Mud and fingers must be kept out of a robot's rack-and-pinion steering, which stands on a floor plate 330 mm long that reaches from 78 mm behind the rack's centre line to 80 mm ahead of it. The gear takes up the space from 48.5 mm behind to 57.6 mm ahead and 75 mm high; at both ends of the plate rack and rods sweep from 14 mm behind to 42 mm ahead, between bought strip brushes with 36 mm bristles and 12 mm backs that are screwed on 15 and 70 mm up. Two motor screws with 10 mm heads stand on the plate 30 mm left and right of the middle and 63.5 mm behind, and two 3 mm sensor leads leave rearward at 136 mm. The plate has four tapped M4 holes for the cover, 90 mm left and right of the middle, 63 mm behind and 71 mm ahead; 20 covers are needed a year.

Nothing loads this cover but mud and a careless hand, so it is one hood of 2 mm 5052 sheet, which folds well. At 20 a year, laser and press brake need no tool of their own.

The hood is 116 mm wide and 86 high outside. That leaves 3.5 mm behind the gear, 2.4 ahead of it and 9 above. Feet 18 mm wide fold outward along both sides, with four holes for M4 screws. These lie near the bends, so they are drilled after folding.

At each end the side walls fold inward as flanges and leave a way 72 mm wide. Two facing brushes of 36 mm bristles just close it, and their backs are screwed to the flanges. Bristles hold back mud, but not a finger. With the wheels straight, a rod passes 28 mm from the front flange's edge; at full lock only 3 mm are left, and a finger between them is crushed. So the hood doesn't keep fingers out, and no fixed plate can shut a way that the rods sweep. Nor would a wider way help: even without the flange, the front wall would leave 60 − 42 = 18 mm, and a finger needs 25 (ISO 13854). Before the robot is used, a 50 mm hand-crush warning sign goes beside each front wheel, where a hand could reach in, and nobody reaches in until the isolator is off. That warns, but it doesn't guard: the need isn't met, and the brief leaves no cure. The lead engineer must choose before the robot is used: accept the brushes with this sign and rule, or change the brief to give the ends room for a closed cover that moves with the rods.

The rear foot is notched in four places: 13 mm wide round the motor screws' heads, and 10 × 10 mm for the sensor leads. They also open the rear wall, 5 mm high at the screws and 10 at the leads, and the folds leave slots 4 to 6 mm high and up to 15 wide at the hood's corners, above and below the flanges. Mud would get in there, so before the hood is fitted, all these openings are covered from inside with self-adhesive closed-cell foam tape 15 × 3 mm. One strip runs along the bottom of the rear wall and on round both its corners; the other six corners get a short piece each. On the flanges the tape ends just short of the brush screws. The lower pieces stand 1 mm below the feet, so that the plate squeezes them, and the strip is slit from below for the leads. It takes 3 of the 3.5 mm behind the gear; ahead, tape lies only in the corners, clear of gear and rods.

The model, in build123d:

```python
"""Pinion guard. Built from the top of the floor plate, under the middle of the rack; y points ahead. It covers the steering gear; rack and rods pass out at both ends."""

import math
from build123d import *

CLEAR = {3: 3.4, 4: 4.5, 5: 5.5, 6: 6.6, 8: 9, 10: 11}
WHEELBASE = 570
AXLE_Y, KINGPIN_X = WHEELBASE / 2, 220  # strut axes
ARM_L = 200
ARM_SPLAY = 21
ROD_L = 178
ROD_HOLES = 233
ARM_END = (ARM_L * math.sin(math.radians(ARM_SPLAY)), ARM_L * math.cos(math.radians(ARM_SPLAY)))
RACK_Y = AXLE_Y + ARM_END[1] - math.sqrt(ROD_L ** 2 - (KINGPIN_X + ARM_END[0] - ROD_HOLES / 2) ** 2)
STEER_SCREWS = [(x, y) for x in (-30, 30) for y in (0, -35)]
LIMIT_AT = (136, -15)
HOOD_Y = (-54, 62)
HOOD_H = 86
HOOD_T = 2
HOOD_FOOT, HOOD_SCREW_X, HOOD_WAY = 18, 90, 72
HOOD_NOTCHES = {LIMIT_AT[0]: (10, 10), STEER_SCREWS[-1][0]: (13, 5)}  # width and height, through its rear foot and rear wall, for the sensors' leads and the motor's screws; foam tape shuts them from inside
BRUSH_BACK = 12
BRUSH_T = 1.5
BRUSH_SCREW_Z = (15, 70)
BRUSH_PILOT = 2.7
TUBE = 30
RAIL_X = 150
ON = (Align.CENTER, Align.CENTER, Align.MIN)
UNDER = (Align.CENTER, Align.CENTER, Align.MAX)
CUT = Mode.SUBTRACT


def at(origin, z, x=None):
    """A place whose z axis points along z."""
    return Plane(origin, x_dir=x or ((0, 0, 1) if abs(z[0]) > 0.9 else (1, 0, 0)), z_dir=z).location


def holes(places, d, depth, top=0):
    """Holes down the z axis of each place; a point (x, y) lies at the height top."""
    with Locations(*[p if isinstance(p, Location) else Pos(*p, top) for p in places]):
        Cylinder(d / 2, depth, align=UNDER, mode=CUT)


HOOD_X = RAIL_X + TUBE / 2
HOOD_SCREWS = [(x, y) for x in (-HOOD_SCREW_X, HOOD_SCREW_X) for y in (HOOD_Y[0] - HOOD_FOOT / 2, HOOD_Y[1] + HOOD_FOOT / 2)]
HOOD_WAY_Y = (HOOD_X + BRUSH_T / 2 - ROD_HOLES / 2) * (AXLE_Y + ARM_END[1] - RACK_Y) / (KINGPIN_X + ARM_END[0] - ROD_HOLES / 2)  # where the rod passes, with the wheels straight
BRUSH_SCREWS = [at((s * HOOD_X, HOOD_WAY_Y + e * (HOOD_WAY + BRUSH_BACK) / 2, z), (s, 0, 0)) for s in (1, -1) for e in (1, -1) for z in BRUSH_SCREW_Z]

t = HOOD_T
(rear, front), end, top = (HOOD_Y[0] + t / 2, HOOD_Y[1] - t / 2), HOOD_X - t / 2, HOOD_H - t / 2
with BuildPart() as guard:
    with BuildSketch(Plane.YZ):
        with BuildLine():
            FilletPolyline((HOOD_Y[0] - HOOD_FOOT, t / 2), (rear, t / 2), (rear, top), (front, top), (front, t / 2), (HOOD_Y[1] + HOOD_FOOT, t / 2), radius=1.5 * t)
        trace(line_width=t)
    extrude(amount=HOOD_X - 3 * t, both=True)
    for wall, edge in ((rear, HOOD_WAY_Y - HOOD_WAY / 2), (front, HOOD_WAY_Y + HOOD_WAY / 2)):  # flanges for the brushes
        with BuildSketch(Plane.XY.offset(3 * t)):
            with BuildLine():
                FilletPolyline((end, edge), (end, wall), (-end, wall), (-end, edge), radius=1.5 * t)
            trace(line_width=t)
        extrude(amount=HOOD_H - 6 * t, dir=(0, 0, 1))
    with Locations((0, sum(HOOD_Y) / 2, top)):
        Box(2 * HOOD_X, front - rear - 5 * t, t)
    for x, (width, height) in HOOD_NOTCHES.items():
        with Locations((x, HOOD_Y[0]), (-x, HOOD_Y[0])):
            Box(width, 2 * HOOD_FOOT, height, align=ON, mode=CUT)
    holes(HOOD_SCREWS, CLEAR[4], t, t)
    holes(BRUSH_SCREWS, BRUSH_PILOT, t)

result = guard.part
```
